Behind the frame of a robot's touch screen, a 55 g depth camera looks down and forward through a window in the housing. This part holds it to the frame, so that the two come out together. Measure on the centreline, up from the frame's lower edge and back from its rear face: the middle of the camera's back is 17 mm up and 44.3 behind. The camera has two M3 threads there, 45 mm apart, on a line that runs away from the frame and sinks by 8 degrees; its plug comes out midway between them. M3 screws come through the frame from the front, 12 mm up and 8 either side of the middle. Allow for jolts of 10 g. We build 150 robots a year, with one camera of this kind each.

Two faces, nearly at right angles, make this a folded strip: 2 mm DC01, 30 mm wide, laser-cut with one bend and zinc-plated.

The short leg lies on the frame's rear face and has two tapped M3 holes. The frame's screws come from the front, so no loose nut has to be held behind. The long leg lies on the camera's back. The bend turns the strip through 98 degrees, and the extra 8 give the camera its aim, with no wedge or adjustment.

The long leg ends 6 mm beyond the farther screw. Its two screw holes are 3.4 mm in diameter, which leaves the screws 0.4 mm of play, and a 14 mm hole between them lets the plug through.

At 10 g the camera pulls with 5.4 N, 44 mm from the bend: 240 / (30 x 2² / 6) = 12 MPa. The bend's inner radius equals the sheet's thickness.

CAD program (OpenSCAD, mm):

```openscad
// Camera bracket.
// On the back of the screen's frame, it holds the depth camera in the housing's window, and comes out
// with the frame. y runs up from the frame's lower edge, and z forward; the frame's rear face is z = -18

$fn = 96;
eps = 0.01;

MAST_DEPTH = 57;
MAST_BACK = -318;
HEAD_T = 3;
CHIN_Z = 1015;
CHIN_ANGLE = 28;
CHIN_CAMERA = 35;
DEPTH_T = 20;      // the camera's thickness
DEPTH_PITCH = 45;  // the pitch of the two M3 in its back
// that camera's bracket on the screen's frame
BRACKET_W = 30;
BRACKET_T = 2;
BRACKET_FOOT = 5;
BRACKET_SCREWS = [for (x = [-8, 8]) [x, 12]];
TILT = 20;
SCREEN_T = 18;
SCREEN_Y = -459;
SCREEN_Z = 1058;
CLEAR_3 = 3.4;
SIDES = [1, -1];

// Points and directions in the bracket's section are [y, z].
lean = CHIN_ANGLE - TILT;
way = [sin(lean), cos(lean)];   // up along the camera's back
out = [cos(lean), -sin(lean)];  // away from the camera's back
chin_y = MAST_BACK - MAST_DEPTH - SCREEN_Y;
chin_z = CHIN_Z - SCREEN_Z;

// the middle of the camera's back
back = [chin_y * sin(TILT) + chin_z * cos(TILT), chin_z * sin(TILT) - chin_y * cos(TILT)]
    + CHIN_CAMERA * way + (HEAD_T + 1 + DEPTH_T) * out;
leg = -SCREEN_T - BRACKET_T;
knee = back + way * (leg - back[1]) / way[1];
end = back - way * (DEPTH_PITCH / 2 + 6);

function arc(centre, r, from, to, steps = 32) =
    [for (i = [0:steps]) let (a = from + (to - from) * i / steps) centre + r * [cos(a), sin(a)]];

// The section of the bent sheet; its inner radius is the sheet's thickness.
module bent() {
    centre = knee - BRACKET_T * [tan(45 + lean / 2), 1];
    polygon(concat(
        [[BRACKET_FOOT, leg]],
        arc(centre, BRACKET_T, 90, -lean),
        [end, end + BRACKET_T * out],
        arc(centre, 2 * BRACKET_T, -lean, 90),
        [[BRACKET_FOOT, leg + BRACKET_T]]
    ));
}

// A hole through the sheet, which lies on z = 0.
module hole(d) {
    translate([0, 0, -eps])
        cylinder(d = d, h = BRACKET_T + 2 * eps);
}

module camera_bracket() {
    difference() {
        rotate([90, 0, 90])
            linear_extrude(BRACKET_W, center = true)
                bent();

        translate([0, back[0], back[1]])
            rotate([-90 - lean, 0, 0]) {
                for (s = SIDES)
                    translate([0, s * DEPTH_PITCH / 2, 0])
                        hole(CLEAR_3);
                hole(14);  // for the camera's plug
            }

        for (p = BRACKET_SCREWS)
            translate([p[0], p[1], leg])
                hole(3);
    }
}

camera_bracket();
```
